This beam is the right-hand main member of a small jet pod's steel frame and joins the front right post to the rear post; x runs right, y aft and z up from the floor, from the pod's centre. It meets a vertical plate on the front post, centred at x 416, y -401 and facing the pod's centre, and a rear plate at y 633 facing forward, where a mirrored beam leaves it only x 0 to 31.7; both plates span z 498 to 601, two cross beams (z 505 to 568) butt against its inner side at y -255 and 95, and tank supports rest on its top at z 594. In a crushing landing the rear plate pushes it up with 4 kN, held at the rear cross beam, the posts and cross beams are 42CrMo4, and 24 beams are needed a year.

The beam runs 1,109 mm between the plates, and 577 mm of it lies behind the rear cross beam, so the landing bends it by 4 kN × 0.577 m = 2.3 kN m.

I take 42CrMo4 box tube, which welds to its neighbours with preheat, stood on edge: 28.6 × 88.9 × 1.5 mm. Its modulus of about 7.0 cm³ gives 3.2 kN m at 460 MPa as welded. A tube 63.5 mm high with the same width and wall would yield at 1.9 kN m.

The rear plate limits the width. Cut at 21.1°, the tube covers 28.6 / cos 21.1° = 30.6 mm, which fits the 31.7 mm beside its twin. The front end is cut at 24.9° the other way, so both ends lie flat on their plates for welding.

Sawing and drilling are all it needs. Welding closes both ends, so a 4 mm vent goes through the top and bottom walls, a quarter of the length from the front.

The model, in build123d:

```python
"""Side beam. The origin is the middle of its front end, which stands at x 416, y -401, z 549 in the pod; x runs along the beam to the rear plate, and z is up."""

import math
from functools import cache
from build123d import *

PLATE = 3.04
SLAB = 12.7
FRONT_STATION_R, REAR_STATION_R, FRONT_STATION_ANGLE = 760, 815, 46
POST = (44.45, 63.5, 1.6)
BEAM_Z = 505
SIDE_BEAM = (28.575, 88.9, 1.5)
SIDE_BEAM_REAR_X, VENT_HOLE = 15.6, 4
PANEL_X = -122
TOP = (Align.CENTER, Align.CENTER, Align.MAX)
X = Vector(1, 0, 0)


def sin(a):
    return math.sin(math.radians(a))


def cos(a):
    return math.cos(math.radians(a))


def asin(v):
    return math.degrees(math.asin(v))


def polar(r, a):
    return r * cos(a), r * sin(a)


def spot(place, *point):
    return (place * Pos(*point)).position


def lifted(places, height):
    return [p * Pos(0, 0, height) for p in places]


def holes(places, d, depth, proud=0):
    """Drills down from each place, starting proud of it."""
    with Locations(*lifted(places, proud)):
        Cylinder(d / 2, depth + proud, align=TOP, mode=Mode.SUBTRACT)


def box_section(wide, high, wall):
    with BuildSketch() as sketch:
        RectangleRounded(wide, high, 2 * wall)
        RectangleRounded(wide - 2 * wall, high - 2 * wall, wall, mode=Mode.SUBTRACT)
    return sketch.sketch


AZIMUTHS = (180 - FRONT_STATION_ANGLE, FRONT_STATION_ANGLE - 180, 0)  # degrees from dead aft: right, left, rear
STATIONS = [Rot(0, 0, 90 - a) * Pos(r, 0) for a, r in zip(AZIMUTHS, (FRONT_STATION_R, FRONT_STATION_R, REAR_STATION_R))]
PANEL_BACK = PANEL_X - SLAB
SIDE_BEAM_MID = BEAM_Z + SIDE_BEAM[1] / 2
BEAM_FROM = spot(STATIONS[0], PANEL_BACK - POST[0] - PLATE, 0, SIDE_BEAM_MID)
BEAM_TO = spot(STATIONS[2], PANEL_BACK - POST[0] - PLATE, -SIDE_BEAM_REAR_X, SIDE_BEAM_MID)
BEAM_RUN = BEAM_TO - BEAM_FROM
BEAM_SPLAY = asin(-BEAM_RUN.X / BEAM_RUN.length)
SIDE_BEAM_MITRES = (BEAM_SPLAY - FRONT_STATION_ANGLE, BEAM_SPLAY)
BEAM_VENT = Pos(BEAM_RUN.length / 4, 0, SIDE_BEAM[1] / 2)


def mitred(section, start, end, mitres):
    """A length of box tube along x, between two saw cuts."""
    extrude(Plane.YZ.offset(start - section[0]) * box_section(*section), end - start + 2 * section[0], dir=X)
    for x, mitre, keep in zip((start, end), mitres, (Keep.TOP, Keep.BOTTOM)):
        split(bisect_by=Plane((x, 0, 0), z_dir=polar(1, -mitre)), keep=keep)


@cache
def make_side_beam():
    with BuildPart() as part:
        mitred(SIDE_BEAM, 0, BEAM_RUN.length, SIDE_BEAM_MITRES)
        holes([BEAM_VENT], VENT_HOLE, SIDE_BEAM[1])
    return part.part


result = make_side_beam()
```
